A drone's arm folds by hand about this pin, which also carries the arm's lift in flight. Take the middle of the hinge as zero, along the pin's axis.

The fixed lug has two cheeks, from 24.6 to 31 mm on either side of zero, with reamed 10.00 mm holes. Their outer faces stay as cast, with 1° of draft: they stand 31 mm out at the pin's axis, and 0.17 mm more for each 10 mm toward the frame. Between them turns the arm's root, with two plain bronze bushes of 10.04 mm bore that reach from 17.5 to 24.5 mm on either side.

At full thrust the rotor lifts with 270 N, 665 mm out. The arm's lock grips at mid-height and can't be counted on to share the bending, so the pin bears 180 N·m, which arrives as 4.3 kN at each bush, in opposite directions. It must go in from one end once the arm is in place, stay there under vibration, and come out for service. Rain and grit reach it. Four per aircraft, 80,000 a year.

With 80,000 a year and a plain headed shape, cold heading wastes little metal. I use 420 stainless, hardened to about 45 HRC and ground, because the bushes rub on it with grit about.

The shank is 9.96 mm, which slides into the 10.00 mm lug and turns freely in the bushes. The cheeks' middles are 55.6 mm apart, so each answers with 180 / 0.0556 = 3.2 kN, 6.8 mm outside the middle of a bush. That makes 22 N·m, or about 227 MPa in the shank; shear is 42 MPa. A hardened pin carries both easily.

A 16 mm head, 3 mm thick, stops it at one end. At the other a 9 mm groove, 1.15 mm wide, takes an E-clip, so the pin comes out without a press. The head starts 31.2 mm from the middle, and the groove 31.7 mm. With both at 31.2 mm they would be 0.2 mm clear of the cheeks at the axis, but the draft brings the cheeks to 31.15 mm under the head's rim and 31.18 mm under the clip's. Less than 0.1 mm would be left in all, and a casting slightly too thick would keep the clip out. With the groove 0.5 mm further out, 62.90 - 62.33 = 0.57 mm is left. That takes a casting 0.3 mm too thick and some 0.15 mm of paint on the two faces together. Wherever the pin sits in this play, its full shank fills both cheeks. The tip is chamfered to find the holes.

The part in FreeCAD (millimetres):

```python
"""Fold pin."""

import FreeCAD as App
import Part
from FreeCAD import Vector

PIN_D = 10
LUG_H = 31


def turned(profile):
    """A profile of (radius, height) revolved about z."""
    points = [Vector(r, 0, z) for r, z in profile]
    face = Part.Face(Part.makePolygon(points + points[:1]))
    return face.revolve(Vector(0, 0, 0), Vector(0, 0, 1), 360)


def fold_pin_profile():
    r, top, groove = PIN_D / 2 - 0.02, LUG_H + 0.2, -LUG_H - 0.7  # the groove leaves room for the cheeks' draft, a thick casting and paint
    return [(0, top + 3), (7, top + 3), (8, top + 2), (8, top), (r, top), (r, groove), (4.5, groove), (4.5, groove - 1.15), (r, groove - 1.15), (r, groove - 3.2), (r - 0.8, groove - 4), (0, groove - 4)]


pin = turned(fold_pin_profile())

result = pin
Part.show(result)
```
